- Sole shaft of a 6,000 rpm servo motor; 4,000 a year.
- Datum: mounting face, rearward positive.
- Output: 11 mm j6 to −23 mm at most, for a 4 x 4 x 16 key and an M4 end screw.
- Front bearing 12 x 32 x 10 from 8.5 mm, which locates the shaft both ways; a 12 mm lip seal may run ahead of it.
- Rotor core with end plates: 15 mm bore, 26.5 to 82.5 mm.
- Brake hub: aluminium, 12 H7 bore, 14 mm long from 93 mm, set by a 4 x 4 x 10 key; no play under 4.5 N m at 92 °C.
- Rear bearing 10 x 26 x 8 from 117.5 mm.
- Encoder: 8 mm bore, 137 to 147 mm, drawn on by an M4 screw reaching 8 mm in.
- Loads: 4.74 N m; 250 N across at −11.35 mm.

Everything that turns sits on this piece, so all seats must share one axis. It is turned from 42CrMo4 bar and ground between 60° centres at both ends, which also hold the M4 threads.

Diameters fall from a 17 mm collar toward each end, so every part can pass to its seat. The collar stops the front bearing on one side and the rotor on the other; a circlip groove holds the bearing's front. There the belt gives 250 × 19.9 = 5.0 N m, or 33 MPa on 11.5 mm.

The rotor sits on a 15.05 mm knurl. The brake seat is 12.05 mm, a press fit without play. Aluminium outgrows steel by only 0.01 mm there at 92 °C. The key's slot runs 3 mm past the seat, so the key sets the hub's angle before the seat grips.

The output keyway is open at the end. Its floor lies 1 mm from the M4 thread and 0.7 mm from the rim of the centre, the thinnest steel in the piece.

The part in FreeCAD (millimetres):

```python
"""Shaft."""

import math
import FreeCAD as App
import Part
from FreeCAD import Vector

CONNECTOR_HOUSING_AT = 114.5
LEAD_IN = 0.5  # chamfer of seats, spigots and shaft ends
TAP_DRILL = {2.5: 2.05, 3: 2.5, 4: 3.3}
PITCH = {2.5: 0.45, 3: 0.5, 4: 0.7}
DRILL_POINT = 140
FRONT_BEARING, REAR_BEARING = (12, 32, 10, 18.4, 25.6, 6), (10, 26, 8, 15.1, 20.8, 4.8)  # 6201 and 6000
FRONT_BEARING_AT = 8.5
REAR_BEARING_AT = 117.5
CLIP_SLOT = 1.1
CLIP_GROOVE = {12: 11.5, 10: 9.6}
STACK_AT = 29
ROTOR_LAYERS, ROTOR_SHEET = 102, 0.5
ROTOR_L = ROTOR_LAYERS * ROTOR_SHEET
ROTOR_END = STACK_AT + ROTOR_L
PLATE_T = 2.5
SHAFT_D = 11
SHAFT_L = 22.7
KEYWAY_L = 18
KEY_W, KEY_DEPTH = 4, 2.5
UNDERCUT_D, UNDERCUT_W = 10.5, 1.5
END_THREAD, END_CENTRE_D = 4, 4.6
END_TAP_DEPTH = 10
JOURNAL_FIT = 0.01  # m5, for bearings with C3 clearance
COLLAR_D, KNURL_D, NECK_D, GUIDE_D, WAIST_D, TAIL_D = 17, 15.05, 14, 11.98, 9.5, 7.98
BRAKE_SEAT_D, BRAKE_SEAT_L = 12.05, 10  # x6 in the hub's H7 bore: the aluminium hub is pressed on, and keeps its place with no backlash when hot
TAIL_AT, SHAFT_END = 137, 147
HUB_L = 14
HUB_FLANGE = (42, 2.5)
BRAKE_KEY_L = 10  # the key clocks the hub before its seat grips
BRAKE_L = 17.5
ARMATURE_T = 3
FLAT_SPRING_T = 0.3
BRAKE_GAP = 0.2  # cold; 0.28 at full heat, and 0.1 under inward thrust
BRAKE_SHIM = (49.8, 33, 0.5)  # under the brake body and round its screws: outside, bore, thickness; chosen from 0.1 to 0.9, in steps of 0.05, to set the gap
BRAKE_RECESS = 2.5  # in the connector housing
BRAKE_END = CONNECTOR_HOUSING_AT + BRAKE_RECESS - BRAKE_SHIM[2]
BRAKE_AT = BRAKE_END - BRAKE_L
HUB_AT = BRAKE_AT - BRAKE_GAP - ARMATURE_T - FLAT_SPRING_T - HUB_FLANGE[1]
BRAKE_KEY_AT = HUB_AT + HUB_L - 1 - BRAKE_KEY_L / 2
FLIP = App.Rotation(Vector(1, 0, 0), 180)


def slope(length, degrees):
    return length * math.tan(math.radians(degrees))


def half_section(points):
    """A face for a revolve about z, from (diameter, z) corners."""
    corners = [Vector(d / 2, 0, z) for d, z in points]
    return Part.Face(Part.makePolygon(corners + corners[:1]))


def drill_depth(d, tap_depth):
    return tap_depth + 3 * PITCH[d]


def tapped_hole(d, tap_depth):
    """A blind tapped hole from z = 0 downward: thread, tap drill and its point."""
    core, deep = TAP_DRILL[d], drill_depth(d, tap_depth)
    section = half_section([(0, 0), (d, 0), (d, -tap_depth), (core, -tap_depth), (core, -deep), (0, -deep - slope(core / 2, 90 - DRILL_POINT / 2))])
    return section.revolve(Vector(0, 0, 0), Vector(0, 0, 1), 360)


def keyway(floor, z, length):
    """A round-ended slot along z, centred on z, from x = floor outward."""
    r, straight = KEY_W / 2, (length - KEY_W) / 2
    a, b = Vector(floor, -r, z - straight), Vector(floor, -r, z + straight)
    c, d = Vector(floor, r, z + straight), Vector(floor, r, z - straight)
    outline = Part.Wire([
        Part.LineSegment(a, b).toShape(),
        Part.Arc(b, Vector(floor, 0, z + length / 2), c).toShape(),
        Part.LineSegment(c, d).toShape(),
        Part.Arc(d, Vector(floor, 0, z - length / 2), a).toShape(),
    ])
    return Part.Face(outline).extrude(Vector(KEY_W, 0, 0))


def shaft_profile():
    """(diameter, station) from the output end to the tail."""
    front, rear = FRONT_BEARING[0] + JOURNAL_FIT, REAR_BEARING[0] + JOURNAL_FIT
    collar, knurl, neck, seat = FRONT_BEARING_AT + FRONT_BEARING[2], STACK_AT - PLATE_T, ROTOR_END + PLATE_T + 1, HUB_AT
    rear_end = REAR_BEARING_AT + REAR_BEARING[2]
    groove = lambda d, size, z: [(d, z), (CLIP_GROOVE[size], z), (CLIP_GROOVE[size], z + CLIP_SLOT), (d, z + CLIP_SLOT)]
    return [(SHAFT_D - 2 * LEAD_IN, -SHAFT_L), (SHAFT_D, LEAD_IN - SHAFT_L), (SHAFT_D, -UNDERCUT_W), (UNDERCUT_D, -UNDERCUT_W), (UNDERCUT_D, 0),
            (front - 0.6, 0), (front, 0.6), *groove(front, 12, FRONT_BEARING_AT - CLIP_SLOT), (front, collar),
            (COLLAR_D, collar), (COLLAR_D, knurl), (KNURL_D, knurl), (KNURL_D, neck - 1), (NECK_D, neck), (NECK_D, seat),
            (BRAKE_SEAT_D, seat), (BRAKE_SEAT_D, seat + BRAKE_SEAT_L), (GUIDE_D, seat + BRAKE_SEAT_L + LEAD_IN), (GUIDE_D, REAR_BEARING_AT - 0.3), (GUIDE_D - 0.6, REAR_BEARING_AT),
            (rear, REAR_BEARING_AT), *groove(rear, 10, rear_end), (rear, rear_end + 3), (WAIST_D, rear_end + 4), (WAIST_D, TAIL_AT - 1),
            (TAIL_D, TAIL_AT - 1), (TAIL_D, SHAFT_END - LEAD_IN), (TAIL_D - 2 * LEAD_IN, SHAFT_END)]


section = half_section([(0, -SHAFT_L), *shaft_profile(), (0, SHAFT_END)])
shaft = section.revolve(Vector(0, 0, 0), Vector(0, 0, 1), 360)
shaft = shaft.cut(keyway(SHAFT_D / 2 - KEY_DEPTH, -SHAFT_L, 2 * KEYWAY_L))
shaft = shaft.cut(keyway(FRONT_BEARING[0] / 2 - KEY_DEPTH, BRAKE_KEY_AT, BRAKE_KEY_L + 0.2))

hole = tapped_hole(END_THREAD, END_TAP_DEPTH)
centre = Part.makeCone(END_CENTRE_D / 2 - slope(1, 30), END_CENTRE_D / 2, 1, Vector(0, 0, -1))  # 60 degree centres
for place in (App.Placement(Vector(0, 0, -SHAFT_L), FLIP), App.Placement(Vector(0, 0, SHAFT_END), App.Rotation())):
    shaft = shaft.cut(hole.transformed(place.toMatrix()))
    shaft = shaft.cut(centre.transformed(place.toMatrix()))

result = shaft
Part.show(result)
```
